- The frame at the equator of a ball-shaped toy. It shows as the floor of a slit, and carries cell, main board and eye.
- Datum: ball's centre, x left, y rearward, z up, mm.
- Two lips clamp it: bore radius 28.5, faces at z ±1.4.
- Cell 32 x 6.2 x 20.5, upright, centre y −13, bottom z −16.1; it may swell.
- Main board: underside z 7.9, 2 mm screws at (−10.5, −3) and (8.5, 14.7), 1.5 mm peg holes at (12.5, −7.3) and (−7.8, 23).
- Charging port's rubber plug: its tether is a loop round the board's post at (8.5, 14.7), at z 6 to 7.1.
- Eye: seat at y −24.3, 2 mm screws at x ±4, z 5.5, driven from behind.
- Screw sleeves from below meet bosses from above, all 4.2 across: (±18.8, −5.3) at z 8, (0, 29.4) at z 0.
- The gearbox below reaches z −1.1. Plugs on leads stand up at (−17, 19.8), (17, 0.2) and (0, −21) while the core is lowered.
- 100,000 a year; no side slides.

One ABS moulding, parted through its deck, can do all of this with a straight vertical draw. The deck is 1.2 mm thick with its underside at z −0.4, so it clears the gearbox by 0.7 mm. It is an open frame, because the plugs have to pass through it.

The ring outside has a radius of 28.35 mm and slips into the lips with 0.15 mm to spare. At the sides and rear a neck, 2.8 mm high and 29.4 mm in radius, stands between the lips and takes their clamping.

The cell hangs in a well of 33 x 7 mm, which leaves 0.8 mm across its thickness for tolerance and swelling. Posts from the deck carry the board, and two thin pegs place it before the screws go in.

Sleeves and bosses meet inside guides with 4.8 mm bores, so they find each other blind. The eye's screws pass through slots instead of round side holes, which would need a slide.

The part in build123d (millimetres):

```python
"""Core."""

import math
from functools import cache
from build123d import *

WALL = 1.2
DRAFT = 0.6
LEAD_IN = 0.3
LIP_TILT = 38.5
SLIT = 2.8
EYE_SCREWS = ((-4, 5.5), (4, 5.5))  # x, z: a straight driver passes between the main board's posts and over the core's ring
AXLE_Y = 10
PILOT_D = 1.65
CLEAR_D = 2.4
BOSS_D = 4.2
GUIDE_D = BOSS_D + 2.4
GUIDE_BORE = BOSS_D + 0.6
MAIN_SCREWS = ((-18.8, -5.3, 8), (18.8, -5.3, 8), (0, 29.4, 0))  # x, y, and the z at which the dome's boss ends
CORE_R, NECK_R, NECK_FRONT = 28.35, 29.4, -15
RING_HALF, RING_INSIDE_R, RING_INSIDE_Y, MASK_Y = 3.3, 26.8, 0.4, -24.3
DECK, SPINE_HALF, DECK_WINDOW = (-0.4, 0.8), 11.5, (11, 22)
CELL_SIZE, CELL_PLAY = (32, 6.2, 20.5), (1, 0.8)  # the pack with its protection board; room for its tolerance and for swelling
CELL_Y, CELL_Z = -13, -16.1
PAD_GAP = 3.5
TETHER_POST_Y = 17
BOARD_PEG_D = 1.5
USB_TURN = -30  # the charging port lies to one side of the rear screw
BOARD_Z, BOARD_T = CELL_Z + CELL_SIZE[2] + PAD_GAP, 1
BOARD_TOP = BOARD_Z + BOARD_T
BOARD_SCREWS = ((-10.5, -3), tuple(Vector(0, TETHER_POST_Y).rotate(Axis.Z, USB_TURN))[:2])
BOARD_RESTS, BOARD_PEGS, REST_D = ((0, -3), (-13, -18.1), (13, -18.1)), ((12.5, -7.3), (-7.8, 23)), 2.4
FAR = 90


def post(d, z0, z1, draft=DRAFT):
    """A round post or core pin from its root at z0 to its tip at z1, where it is d across."""
    root = d + 2 * abs(z1 - z0) * math.tan(math.radians(draft))
    return Solid.make_cone(root / 2, d / 2, abs(z1 - z0), Plane((0, 0, z0), z_dir=(0, 0, z1 - z0)))


def pilot(z0, z1, d, draft=0.0):
    """A cored hole from its mouth at z0, where it is d across, to z1, with a lead-in."""
    with BuildPart() as hole:
        with BuildSketch(Plane((0, 0, z0), x_dir=(1, 0, 0), z_dir=(0, z0 - z1, 0))):
            deep = abs(z1 - z0)
            Polygon((0, 0), (d / 2 + LEAD_IN, 0), (d / 2, LEAD_IN), (d / 2 - (deep - LEAD_IN) * math.tan(math.radians(draft)), deep), (0, deep), align=None)
        revolve(axis=Axis.Z)
    return hole.solid()


def screw_hole(z0, z1):
    return pilot(z0, z1, PILOT_D, DRAFT)


def ball(radius):
    return Solid.make_sphere(radius).rotate(Axis.Z, 90)


@cache
def make_core():
    deck_low, deck_top = DECK
    long, thick, _ = CELL_SIZE
    with BuildPart() as core:
        add(ball(CORE_R))
        # The ring is low behind, where it passes the gearbox, and rises in front to mask the opening.
        with BuildSketch(Plane.YZ):
            rise = RING_HALF + (-17.5 - MASK_Y) * math.tan(math.radians(LIP_TILT))
            Polygon((CORE_R + 1, 0.7 - RING_HALF), (CORE_R + 1, RING_HALF), (-17.5, RING_HALF), (MASK_Y + 0.1, rise), (MASK_Y, 0), (MASK_Y + 0.1, -rise), (-17.5, -RING_HALF), align=None)
        extrude(amount=CORE_R + 1, both=True, mode=Mode.INTERSECT)
        with BuildSketch():
            Circle(NECK_R)
            split(bisect_by=Plane.XZ.offset(-NECK_FRONT), keep=Keep.BOTTOM)
        extrude(amount=SLIT / 2, both=True)
        for face, way in ((deck_top, 1), (deck_low, -1)):
            with BuildSketch(Plane.XY.offset(face)) as inside:
                with Locations((0, RING_INSIDE_Y)):
                    Circle(RING_INSIDE_R)
                split(bisect_by=Plane.XZ.offset(-MASK_Y - WALL), keep=Keep.BOTTOM)
            extrude(amount=10 * way, taper=-DRAFT, mode=Mode.SUBTRACT)
        # The deck is an open frame: the core is lowered over the plugs, which stand on their leads in the front and side windows.
        with BuildSketch() as windows:
            with Locations((0, RING_INSIDE_Y)):
                Circle(RING_INSIDE_R)
            split(bisect_by=Plane.XZ.offset(-MASK_Y - WALL), keep=Keep.BOTTOM)
            with Locations((0, CELL_Y)):
                Rectangle(FAR, thick + 2 * WALL, mode=Mode.SUBTRACT)
                Rectangle(2 * SPINE_HALF, FAR, align=(Align.CENTER, Align.MIN), mode=Mode.SUBTRACT)
            for x, y, _ in MAIN_SCREWS[:2]:
                with Locations((x, y)):
                    Circle(GUIDE_D / 2, mode=Mode.SUBTRACT)
                    with Locations((x / 4, -GUIDE_D / 2)):
                        Rectangle(abs(x) / 2 + GUIDE_D, GUIDE_D, mode=Mode.SUBTRACT)
            offset(amount=-1, kind=Kind.INTERSECTION)
            offset(amount=1)
            with Locations((0, AXLE_Y + 2)):
                RectangleRounded(*DECK_WINDOW, 3)
        extrude(amount=1, both=True, mode=Mode.SUBTRACT)
        # Cell well
        well = (long + CELL_PLAY[0], thick + CELL_PLAY[1])
        with BuildSketch(Plane((0, CELL_Y, deck_top))):
            RectangleRounded(well[0] + 2.5, well[1] + 2.5, 1.6)
        extrude(amount=deck_low - deck_top)
        with BuildSketch(Plane((0, CELL_Y, deck_low))):
            RectangleRounded(well[0] + 2.5, well[1] + 2.5, 1.6)
        extrude(amount=CELL_Z - 1.1 - deck_low, taper=DRAFT)
        with BuildSketch(Plane((0, CELL_Y, CELL_Z))):
            RectangleRounded(*well, 0.4)
        extrude(amount=BOARD_Z - CELL_Z, taper=-DRAFT, mode=Mode.SUBTRACT)
        # Posts, rests and pegs of the main board; the post by the charging port also anchors the plug's tether.
        with Locations(*BOARD_SCREWS):
            add(post(BOSS_D, deck_low, BOARD_Z))
            add(screw_hole(BOARD_Z, deck_top), mode=Mode.SUBTRACT)
        with Locations(*BOARD_RESTS, *BOARD_PEGS):
            add(post(REST_D, deck_low, BOARD_Z))
        with Locations(*BOARD_PEGS):
            add(post(BOARD_PEG_D - 0.3, BOARD_Z, BOARD_TOP + 0.6, 3))
        # Guides, in which the base's sleeves and the dome's bosses meet
        for x, y, z in MAIN_SCREWS:
            with Locations((x, y)):
                add(post(GUIDE_D, -SLIT / 2, z + SLIT / 2))
                add([pilot(z + SLIT / 2, 0, GUIDE_BORE, DRAFT), pilot(-SLIT / 2, 0, GUIDE_BORE)], mode=Mode.SUBTRACT)
        with Locations(MAIN_SCREWS[-1]):
            for face, way in ((SLIT / 2, 1), (-SLIT / 2, -1)):
                add(post(GUIDE_BORE + 2 * LEAD_IN, face + way * RING_HALF, face), mode=Mode.SUBTRACT)
        # Slots for the eye's screws
        with BuildSketch(Plane.XZ.offset(-MASK_Y + 1)):
            with Locations(*EYE_SCREWS):
                Circle(CLEAR_D / 2)
                Trapezoid(CLEAR_D + 0.6, 5, 90 - math.degrees(math.atan(0.3 / 5)), rotation=180, align=(Align.CENTER, Align.MAX))
        extrude(amount=-3.5, mode=Mode.SUBTRACT)
    return core.part


result = make_core()
```
